Front end of a 1 kW servo motor: carries the front bearing and bolts to the machine. Datum: the machine's mounting face, z towards the motor.
- Machine: 80 mm square face, pilot 70 h7 and 3 high, four M6 cap screws on a 90 circle, heads (10 across) on the motor's side.
- Bearing: 20 x 47 x 14, from z = 0 to 14.
- A cap 61.9 across and 3 thick, flush with the pilot, presses on the bearing's front; M3 screws at radius 26.7 and 30, 150 and 270 degrees.
- Housing (watertight joint): a cross 80 across with arms 52 wide, from z = 16.5, bore 74 H7, M4 threads at (±22, ±36). The winding's rim, radius 34 to 35, reaches z = 15.3.
- Loads: 314 N radial and up to 188 N thrust at the bearing; 9.56 N m about the axis.
- Runs at up to 120 °C.
- 10,000 a year.

The bearing seat, pilot and housing spigot must be concentric, while the rest only joins them. That suits an A380 die casting with 0.5 mm of stock on the faces that are turned.

The seat is 47.02 across and ends in a shoulder at z = 14. The cap's recess has its floor at z = 0.2, just behind the bearing's front, so the cap clamps the bearing and not the casting.

A spigot of 73.96, 4 long, enters the housing and carries a groove for a 1 mm O-ring. The M4 screws go in from the front. Open notches 5 deep sink their 4 mm heads below the mounting face.

Behind each M6 hole the neck is relieved at R5.8 about the hole's centre, which seats the 10 mm head. A pocket from the rear makes room for the winding's rim and leaves a hub, a rim and six ribs. Bosses back the three M3 threads. Walls have 1.5 degrees of draft outside and 2.5 inside.

The model, in build123d:

```python
"""Front flange."""

import functools
from math import cos, radians, sin, tan
from build123d import *

HALF = 40
LOBE = 26
LOBE_R = 2
RELIEF_R = 7.5
FLANGE_T = 8
HOUSING_Z0 = 16.5
STOCK = 0.5  # on machined faces
DRAFT_OUT, DRAFT_IN = 1.5, 2.5
CAST_R, ROOT_R = 1, 0.6
CLEAR = {2: 2.4, 3: 3.4, 4: 4.5, 6: 6.6}
FLANGE_CORNER = 6
PILOT_D, PILOT_H = 70, 3
MOUNT_PCD = 90
FLANGE_SCREW = (22, 36)
FLANGE_NOTCH_W, FLANGE_NOTCH_Z = 8.6, 5
NECK_RELIEF_R = 5.8  # seats an M6 cap screw on the standard circle, bare or on a small washer (ISO 7092)
FLANGE_WEB_Z, FLANGE_HUB_R, FLANGE_HUB_Z = 4, 27, 16
FLANGE_RIB_T, FLANGE_RIB_Z, FLANGE_BOSS_D = 2.5, 12, 7
FLANGE_CORE_D, CAP_THREAD = 5, 8.5
SHOULDER_D = 42
CAP_D = 62
CAP_NIP = 0.2
CAP_SCREW_R, CAP_SCREW_ANGLES = 26.7, (30, 150, 270)
FRONT_BORE = 74
SPIGOT_H, SPIGOT_ID, SPIGOT_PLAY = 4, 70.6, 0.04
ORING_GROOVE_W = 1.4
ORING_GROOVE_DEPTH = 0.8
LEAD_IN, EDGE = 0.4, 0.3
B6204 = (20, 47, 14, 28.6)
SEAT_PLAY = 0.02
COVER_SCREW = (35, 21)


def polar(r, angle):
    return r * cos(radians(angle)), r * sin(radians(angle))


def corners(x, y):
    return [(x, y), (-x, y), (-x, -y), (x, -y)]


MOUNT_HOLES = corners(*polar(MOUNT_PCD / 2, 45))
CAP_SCREWS = [polar(CAP_SCREW_R, a) for a in CAP_SCREW_ANGLES]


def rearward(z):
    return Plane.XY.offset(z)


def forward(z):
    return Plane((0, 0, z), x_dir=(-1, 0, 0), z_dir=(0, 0, -1))


def lean(height, angle):
    return height * tan(radians(angle))


def profile(points, rounded=(), radius=CAST_R):
    """Half a section about the shaft, from (radius, z) points; those whose numbers are listed get the radius."""
    with BuildSketch(Plane.XZ) as sketch:
        with BuildLine():
            Polyline(*points, close=True)
        make_face()
        if rounded:
            fillet([sketch.vertices().sort_by_distance((*points[k], 0))[0] for k in rounded], radius)
    return sketch.sketch


def inside_corners(part):
    """The edges at which two faces meet in a sharp inside corner."""
    normals = {}
    for face in part.faces():
        for edge in face.edges():
            normals.setdefault(edge, []).append(face.normal_at(edge @ 0.5))
    sharp = {edge: pair[0] - pair[1] for edge, pair in normals.items() if len(pair) == 2 and pair[0].get_angle(pair[1]) > 20}
    return ShapeList(edge for edge, across in sharp.items() if part.is_inside(edge @ 0.5 + 0.03 * across.normalized()))


def body_section(plane, inset=0, relief=RELIEF_R):
    with BuildSketch(plane) as sketch:
        Rectangle(2 * (HALF - inset), 2 * (LOBE - inset))
        Rectangle(2 * (LOBE - inset), 2 * (HALF - inset))
        by_radius = sketch.vertices().sort_by_distance((0, 0, 0))
        fillet(by_radius[:4], relief)
        fillet([sketch.vertices().sort_by_distance(v)[0] for v in by_radius[4:]], LOBE_R)
    return sketch.sketch


def drafted_body(plane, height, angle, inset=0, relief=RELIEF_R):
    """The body's section, narrowing from the die's parting plane."""
    with BuildPart() as block:
        extrude(body_section(plane, inset, relief), height)
        draft(block.faces().filter_by(Plane.XY, reverse=True), plane, angle)
    return block.part


def spigot_groove(bore, z):
    """The O-ring groove of a spigot for that bore, about z."""
    r, w = bore / 2 - ORING_GROOVE_DEPTH, ORING_GROOVE_W / 2
    return profile([(r, z - w), (bore / 2, z - w), (bore / 2, z + w), (r, z + w)])


FRONT_ORING_Z = HOUSING_Z0 + SPIGOT_H / 2
CAP_FLOOR_Z = CAP_NIP
FLANGE_OUT = 60  # a radius beyond the corners


@functools.cache
def flange_casting():
    end, face = HOUSING_Z0 + SPIGOT_H + STOCK, HOUSING_Z0 + STOCK
    top, seat, floor = -PILOT_H - STOCK, B6204[1] / 2 - 0.3, B6204[2] - STOCK
    with BuildPart() as casting:
        with BuildSketch(forward(FLANGE_T)):
            Circle(FLANGE_OUT)
        extrude(amount=FLANGE_T + STOCK)
        add(drafted_body(rearward(FLANGE_T), face - FLANGE_T, DRAFT_OUT, relief=NECK_RELIEF_R))
        fillet(inside_corners(casting.part), ROOT_R)
        # The plate's outline, with draft both ways from the parting plane
        with BuildSketch(forward(FLANGE_T)) as plate:
            Rectangle(2 * HALF, 2 * HALF)
            chamfer(plate.vertices(), FLANGE_CORNER)
        extrude(amount=HOUSING_Z0, both=True, taper=DRAFT_OUT, mode=Mode.INTERSECT)
        with BuildSketch(forward(-STOCK)):
            Circle(PILOT_D / 2 + STOCK)
        extrude(amount=PILOT_H, taper=DRAFT_IN)
        with BuildSketch(rearward(face)):
            Circle(FRONT_BORE / 2 + STOCK)
        extrude(amount=SPIGOT_H, taper=DRAFT_IN)
        # Cored from the front: the cap's recess and the bearing seat
        revolve(profile([(0, top), (CAP_D / 2 - 0.3, top), (CAP_D / 2 - STOCK, CAP_FLOOR_Z - STOCK), (seat, CAP_FLOOR_Z - STOCK),
                         (seat - lean(floor, DRAFT_IN), floor), (SHOULDER_D / 2 - 0.3, floor), (SHOULDER_D / 2 - STOCK, FLANGE_HUB_Z), (0, FLANGE_HUB_Z)], (2, 4), STOCK), Axis.Z, mode=Mode.SUBTRACT)
        # Cored from the rear: a pocket between hub and rim
        revolve(profile([(0, FLANGE_HUB_Z), (FLANGE_HUB_R, FLANGE_HUB_Z), (FLANGE_HUB_R + lean(FLANGE_HUB_Z - FLANGE_WEB_Z, DRAFT_IN), FLANGE_WEB_Z),
                         (SPIGOT_ID / 2 - lean(end - FLANGE_WEB_Z, DRAFT_IN), FLANGE_WEB_Z), (SPIGOT_ID / 2, end), (0, end)], (2, 3)), Axis.Z, mode=Mode.SUBTRACT)
        with BuildSketch(rearward(FLANGE_WEB_Z - 1)):
            with Locations(*[polar(CAP_SCREW_R + 0.7, a) for a in CAP_SCREW_ANGLES]):
                Circle(FLANGE_BOSS_D / 2)
        extrude(amount=FLANGE_RIB_Z - FLANGE_WEB_Z + 1, taper=DRAFT_IN)
        with BuildSketch(rearward(FLANGE_WEB_Z - 1)):
            with PolarLocations((FLANGE_HUB_R + SPIGOT_ID / 2) / 2, 6):
                Rectangle(SPIGOT_ID / 2 - FLANGE_HUB_R + 2, FLANGE_RIB_T + lean(FLANGE_RIB_Z, DRAFT_IN))
        extrude(amount=FLANGE_RIB_Z - FLANGE_WEB_Z + 1, taper=DRAFT_IN)
        # Core pins take the metal out of the lobes and ears
        with BuildSketch(forward(face)):
            with Locations(*corners(*COVER_SCREW)):
                Circle(FLANGE_CORE_D / 2)
        extrude(amount=face - FLANGE_WEB_Z, taper=3, mode=Mode.SUBTRACT)
        with BuildSketch(forward(face)):
            with Locations(*corners(*FLANGE_SCREW)):
                Circle((CLEAR[4] - STOCK) / 2)
        extrude(amount=face - FLANGE_T, taper=3.5, mode=Mode.SUBTRACT)
        with BuildSketch(rearward(-STOCK)):
            with Locations(*MOUNT_HOLES):
                Circle((CLEAR[6] - STOCK) / 2)
        extrude(amount=FLANGE_T + STOCK, taper=3.5, mode=Mode.SUBTRACT)
        # Open notches for the heads of the four assembly screws
        with BuildSketch(rearward(-STOCK)):
            for x, y in corners(*FLANGE_SCREW):
                SlotCenterPoint((x, y * 1.1), (x, y), FLANGE_NOTCH_W)
        extrude(amount=FLANGE_NOTCH_Z + STOCK, taper=DRAFT_IN, mode=Mode.SUBTRACT)
        fillet(inside_corners(casting.part), ROOT_R)
    return casting.part


FLANGE_FRONT = [(FLANGE_OUT, 0), (PILOT_D / 2, 0), (PILOT_D / 2, LEAD_IN - PILOT_H), (PILOT_D / 2 - LEAD_IN, -PILOT_H), (CAP_D / 2 + EDGE, -PILOT_H), (CAP_D / 2, EDGE - PILOT_H),
                (CAP_D / 2, CAP_FLOOR_Z), (B6204[1] / 2 + LEAD_IN, CAP_FLOOR_Z), ((B6204[1] + SEAT_PLAY) / 2, CAP_FLOOR_Z + LEAD_IN), ((B6204[1] + SEAT_PLAY) / 2, B6204[2]),
                (SHOULDER_D / 2, B6204[2]), (SHOULDER_D / 2, HOUSING_Z0 + 2)]
FLANGE_REAR = [(SPIGOT_ID / 2 - 1, HOUSING_Z0 + SPIGOT_H), (FRONT_BORE / 2 - LEAD_IN, HOUSING_Z0 + SPIGOT_H), ((FRONT_BORE - SPIGOT_PLAY) / 2, HOUSING_Z0 + SPIGOT_H - LEAD_IN),
               ((FRONT_BORE - SPIGOT_PLAY) / 2, HOUSING_Z0), (FLANGE_OUT, HOUSING_Z0)]

with BuildPart() as flange:
    add(flange_casting())
    revolve(profile([*FLANGE_FRONT, (0, HOUSING_Z0 + 2), (0, -10), (FLANGE_OUT, -10)]), Axis.Z, mode=Mode.SUBTRACT)
    revolve(profile([*FLANGE_REAR, (FLANGE_OUT, 30), (SPIGOT_ID / 2 - 1, 30)]), Axis.Z, mode=Mode.SUBTRACT)
    revolve(spigot_groove(FRONT_BORE, FRONT_ORING_Z), Axis.Z, mode=Mode.SUBTRACT)
    with Locations(*MOUNT_HOLES):
        Hole(CLEAR[6] / 2)
    with Locations(*corners(*FLANGE_SCREW)):
        Hole(CLEAR[4] / 2)
    with Locations(forward(0)), Locations(*CAP_SCREWS):
        Hole(3 / 2, CAP_THREAD)

result = flange.part
```
